The right front corner of a warehouse carrier needs an outer skin round its button panel, which faces 27° to the right of straight ahead. With distances from the vehicle's middle along that direction, widths from the panel's middle and heights from the floor, the skin screws to a sheet bracket whose front lies at 533 mm, with 4 mm holes 99 mm outward at heights 82 and 128 mm and 88 mm inward at 118 mm, and frames a button tray's mouth from 85 mm inward (66 at the top) to 90 outward, 78 to 132 high. It continues the body's outline (a 564 mm arc, a 100 mm corner and sides at 389 mm, leaning in 1°) between a light lens that ends at 61.5 mm (its inner end slants from 101 mm inward at its foot, 43.5 mm high, to 93 mm at the top) and a cover that starts at 210 mm, meets that cover at a seam 380 mm ahead of the axle and a nose mask 14 mm inside the outline, gets knocked by trolleys, and is needed 800 times a year.

The panel's direction is also the mould's. Pulled along it, the window, the bosses and the skin round the corner all come free without slides, because the side of the body leans at least 27° to the pull.

ABS takes knocks well. The wall is 3 mm. Three 8 mm bosses reach back to the bracket and have 2.8 mm pilot holes for 3.5 mm tapping screws, driven from behind, so that no screw shows.

The window is 0.3 mm larger all round than the tray's mouth, whose rim lies behind the skin. The lower edge follows the light lens and drops beside its inner end. Above about 147 mm the front part slopes back to the nose mask, and the outer part carries on up to the cover. These bevels bridge the 14 mm step between mask and body, so there is no ledge for a trolley to catch. Two of them meet the mask at a shallow angle: the one beside the window, at about 25°, and the one at the front of the outer part, at about 30°. If they ran out to nothing there, so thin an edge would fill badly and chip at a knock. Both therefore stop about 2 mm short, at an edge about 1 mm thick, which is too low to catch a trolley. The cutter that mills the mould leaves the outer corners of these edges rounded to 0.5 mm; the program draws them sharp.

CAD program (CadQuery, mm):

```python
"""Right cheek, made as the left one and mirrored.

In the result x runs inward from the panel's middle, y up from the floor, and z from the vehicle's middle the way the panel faces.
"""

import math
import cadquery as cq


def sin(a):
    return math.sin(math.radians(a))


def cos(a):
    return math.cos(math.radians(a))


def tan(a):
    return math.tan(math.radians(a))


def polar(r, a, about=(0, 0)):
    return about[0] + r * cos(a), about[1] + r * sin(a)


BODY_R, BODY_X, BODY_CORNER = 564, 389, 100  # plan at the covers' lower edge
CORNER_X = BODY_X - BODY_CORNER
CORNER_Y = math.sqrt((BODY_R - BODY_CORNER) ** 2 - CORNER_X**2)
CLEARANCE = 30
SKIRT_Z = 62
TOP_Z = 243
COVER_DRAFT = 1
BROW_Z = 210
MASK_INSET = 14
PANEL_ANGLE = 27  # the button panels face this far to each side
SEAM_Y = -380  # the cheeks are mouldings of their own, with a seam behind each corner
CHEEK_Z, CHEEK_WALL = 147, 3
WINDOW_U, WINDOW_Z = (-85, -66, 90), (78, 132)  # u runs along a panel, outward
TRAY_R = 535
TRAY_WALL = 2
CHEEK_SCREWS = [(99, 82), (99, 128), (-88, 118)]
LENS_U = (-101, -93, 109)
LENS_Z = (43.5, 61.5)
# Outlines in u and height that end two bevels where they are about 1 mm thick; the mould's cutter rounds these edges to 0.5 mm
BEVEL_TRIMS = [
    [(-160, 36), (-149, 36), (-114.5, 95), (-81, 160), (-160, 160)],  # beside the window
    [(124, 153.7), (129.5, 152.5), (138, 180), (146.5, 215), (124, 215)],  # at the front of the outer part
]
PANEL = cq.Plane(
    origin=(0, 0, 0),
    xDir=(cos(PANEL_ANGLE), sin(PANEL_ANGLE), 0),
    normal=(sin(PANEL_ANGLE), -cos(PANEL_ANGLE), 0),
)


def level(z):
    return cq.Workplane("XY", origin=(0, 0, z))


def plan(inset=0):
    """The body seen from above: two arcs about the middle, straight sides, round corners."""
    return (
        cq.Sketch()
        .circle(BODY_R - inset)
        .rect(2 * (BODY_X - inset), 3 * BODY_R, mode="i")
        .vertices()
        .fillet(BODY_CORNER - inset)
    )


def flank(inset):
    """The body's wall with its draft, as a solid."""
    foot = plan(inset - (SKIRT_Z - CLEARANCE) * tan(COVER_DRAFT))
    return level(CLEARANCE).placeSketch(foot).extrude(TOP_Z - CLEARANCE + 5, taper=COVER_DRAFT)


def mask_skin(inset):
    return level(CLEARANCE).placeSketch(plan(MASK_INSET + inset)).extrude(TOP_Z - CLEARANCE)


def on_arc(r, x):
    return math.sqrt(r * r - x * x)


def to_panel(body):
    return cq.Workplane(obj=body.val().moved(PANEL.location.inverse))


def on_corner(inset, angle, z):
    return cq.Vector(*polar(BODY_CORNER - inset, angle - 90, (CORNER_X, -CORNER_Y)), z)


def plane_through(a, b, c):
    return cq.Plane(origin=a, xDir=b - a, normal=(b - a).cross(c - a))


def above(plane, offset):
    """All of the body's surroundings on the side that the plane faces."""
    return cq.Workplane(plane).workplane(offset=offset).rect(8 * BODY_R, 8 * BODY_R).extrude(4 * BODY_R)


INNER_BEVEL = plane_through(
    cq.Vector(147, -on_arc(BODY_R, 147), 43),
    cq.Vector(192, -on_arc(BODY_R - 1, 192), 141),
    cq.Vector(108, -on_arc(BODY_R - MASK_INSET, 108), 43),
)
OUTER_BEVEL = plane_through(on_corner(MASK_INSET, 50, 153), on_corner(1.5, 63, 148), on_corner(MASK_INSET, 62, 205))


def cheek_form(inset):
    foot = CHEEK_Z - 3 - 1.15 * inset
    band = (
        level(foot)
        .placeSketch(plan(-10))
        .extrude(120)
        .cut(level(foot).placeSketch(plan(-4)).extrude(22, taper=62))
        .intersect(above(OUTER_BEVEL, -inset))
    )
    return flank(inset).cut(band).cut(above(INNER_BEVEL, -inset))


def button_window(grow):
    (u0, u1, u2), (z0, z1) = WINDOW_U, WINDOW_Z
    points = [
        (u0 - 1.4 * grow, z0 - grow),
        (u2 + grow, z0 - grow),
        (u2 + grow, z1 + grow),
        (u1 - 0.7 * grow, z1 + grow),
    ]
    return cq.Sketch().polygon(points + points[:1]).vertices().fillet(5 + grow)


def cheek_room():
    behind_seam = (
        cq.Workplane("YZ", origin=(-BODY_R, 0, 0))
        .polyline([(SEAM_Y - 0.5, 0), (SEAM_Y - 4.3, 260), (0, 260), (0, 0)])
        .close()
        .extrude(2 * BODY_R)
    )
    posts = level(BODY_R).pushPoints(CHEEK_SCREWS).circle(8 / 2).extrude(TRAY_R - TRAY_WALL - BODY_R, taper=0.6)
    bores = level(TRAY_R - TRAY_WALL).pushPoints(CHEEK_SCREWS).circle(2.8 / 2).extrude(16, taper=0.6)
    room = cheek_form(CHEEK_WALL).union(mask_skin(-0.3)).union(behind_seam)
    return to_panel(room).cut(posts).union(bores)


def make_left_cheek():
    edge = [
        (-160, LENS_Z[0] - 1.5),
        (LENS_U[0] - 0.5, LENS_Z[0] - 1.5),
        (LENS_U[2 - 1] - 0.5, SKIRT_Z - 0.6) if False else (LENS_U[1] - 0.5, SKIRT_Z - 0.6),
        (200, SKIRT_Z - 0.6),
        (200, BROW_Z - 0.3),
        (-160, BROW_Z - 0.3),
    ]
    cheek = (
        to_panel(cheek_form(0))
        .intersect(level(490).polyline(edge).close().extrude(80, taper=0.75))
        .cut(cheek_room())
        .cut(level(BODY_R + 1).placeSketch(button_window(0.3)).extrude(-20, taper=1))
    )
    for points in BEVEL_TRIMS:
        cheek = cheek.cut(level(BODY_R + 1).polyline(points).close().extrude(-60))  # edges so low need no draft
    return cheek


result = make_left_cheek().mirror("YZ")
```
